- Joins a ball nut to the hollow rod that it pushes, on one axis, inside a slide's 28 mm bore.
- Datum: the ball nut's front shoulder; distances run forward.
- Ball nut: 23 mm body behind the datum; centring collar 18.5 x 2.5 mm; M18 x 1 nose to 10 mm.
- Rod: ends at 24 mm; M16 x 1 over its last 9 mm, ground 17 mm up to 11 mm from its end.
- A rubber stop ring on the rod, 26 mm outside, rests on this part's front face at 43 mm.
- To be carried: a magnet ring 27 x 21 x 7 mm, at least 8 mm from the steel nut, and a plastic glide ring 27.4 x 20.9 x 10 mm.
- A 10 mm screw passes through.
- Air from inside the rod must escape here.
- 150 N either way, 0.27 N m.
- 3,000 a year.

Everything here is round and on one axis, so the part is turned from 6061-T6 bar. That keeps the moving mass low and does not disturb the magnet.

Threads alone do not centre, so each end has an H7 bore ahead of its thread: 17 mm for the ground rod and 18.5 mm for the nut's collar. Behind each thread is a 2 mm relief. Both threads are bonded, as the screw's torque turns either way and could undo them.

The front is 26 mm across and backs the whole stop ring. Toward the nut it steps down to 20.8 mm. Magnet and glide ring slide on there, and the nut's 23 mm body traps them with 0.25 mm of play. With the glide ring next to the nut, the magnet stays 10 mm from that body. The nut's nose still comes within 1.6 mm of it, and the steel screw runs through it; both take some of its field. The slide is laid out for 5.6 mT at its switch, which needs 2.8.

The 8 mm from the nut is missed all the same, at the nose. To keep it, a plastic spacer ring 26 x 20.9 x 8 mm must go between glide ring and magnet, and the step must lie 8 mm farther forward. The magnet then begins 18 mm from the datum, 8 mm ahead of the nose. There it covers the vent, so a groove 4 mm wide, cut 1 mm below the seat, must lead the air from the vent forward past the step.

The thinnest wall, over the collar's bore, is 1.15 mm; at 150 N it sees about 2 MPa. The 12.5 mm through bore clears the screw. A 3 mm vent between the two sockets lets the rod's air out.

The model, in CadQuery:

```python
"""Nut carrier. Origin: the front face, 43 mm ahead of the nut's shoulder; Z runs back, toward the nut."""

import cadquery as cq

STROKE = 100
TRAVEL = STROKE + 2  # from one end stop of the slide to the other
YOKE_T = 10
YOKE_GAP = 4
FRONT_T = 8
FRONT_AT = YOKE_T + YOKE_GAP
HOUSING_AT = FRONT_AT + FRONT_T
LEAD_IN = 0.3
PILOT_L = 3
KEY_DEPTH = 1.5
NUT_M = 18
NUT_NOSE_L = 10
NUT_PILOT_D = 18.5
NUT_PILOT_L = 2.5
ROD_D = 17
ROD_L = 136.5
ROD_END_M = 16
ROD_THREAD_L = 9
PLUG_HEAD_L = 4
PLUG_AT = YOKE_T - KEY_DEPTH
ROD_AT = PLUG_AT + PLUG_HEAD_L
SLIP = 0.25  # end play of magnet and glide ring
STOP_RING_T = 3
CARRIER_AT = HOUSING_AT + PILOT_L + STOP_RING_T + TRAVEL
CARRIER_D, CARRIER_L, CARRIER_BORE = 26, 43, 12.5
CARRIER_RELIEF = 2
CARRIER_VENT_D, CARRIER_VENT_AT = 3, 22.5  # the air in the rod leaves here, and not through the nut
CARRIER_SEAT_D = 20.8  # under magnet and glide ring
GLIDE_L = 10
MAGNET_L = 7


def half_section(profile):
    """The (radius, z) section of a round piece, to revolve about Z."""
    return cq.Workplane("XZ").polyline(profile).close()


def hole(*steps, lead_in=LEAD_IN):
    """A stepped hole from z = 0 downward: (diameter, depth) from the mouth on."""
    r = steps[0][0] / 2
    profile, top = [(0, 0), (r + lead_in, 0)], lead_in
    for d, depth in steps:
        profile += [(d / 2, -top), (d / 2, -depth)]
        top = depth
    profile.append((0, -top))
    return half_section(profile).revolve(360, (0, 0, 0), (0, 1, 0))


MAGNET_SEAT_AT = CARRIER_L - GLIDE_L - MAGNET_L - SLIP
ROD_SOCKET_L = ROD_AT + ROD_L - CARRIER_AT
ROD_PILOT_DEPTH = ROD_SOCKET_L - ROD_THREAD_L + 0.5
NUT_SOCKET_L, NUT_PILOT_DEPTH = NUT_NOSE_L + 3, NUT_PILOT_L + 0.5


def socket(pilot, pilot_depth, m, length):
    """Steps of a fine thread between its pilot bore and its relief."""
    return (pilot, pilot_depth), (m, length - CARRIER_RELIEF), (m + 0.3, length)


r, seat = CARRIER_D / 2, CARRIER_SEAT_D / 2
carrier = half_section([
    (0, 0), (r - LEAD_IN, 0), (r, LEAD_IN), (r, MAGNET_SEAT_AT), (seat, MAGNET_SEAT_AT),
    (seat, CARRIER_L - LEAD_IN), (seat - LEAD_IN, CARRIER_L), (0, CARRIER_L),
]).revolve(360, (0, 0, 0), (0, 1, 0))

rod_socket = hole(
    *socket(ROD_D, ROD_PILOT_DEPTH, ROD_END_M, ROD_SOCKET_L), (CARRIER_BORE, CARRIER_L)
).rotate((0, 0, 0), (1, 0, 0), 180)
nut_socket = hole(
    *socket(NUT_PILOT_D, NUT_PILOT_DEPTH, NUT_M, NUT_SOCKET_L), lead_in=0.1
).translate((0, 0, CARRIER_L))
vent = cq.Workplane("XZ", origin=(0, 0, CARRIER_VENT_AT)).circle(CARRIER_VENT_D / 2).extrude(-r)

result = carrier.cut(rod_socket).cut(nut_socket).cut(vent)
```
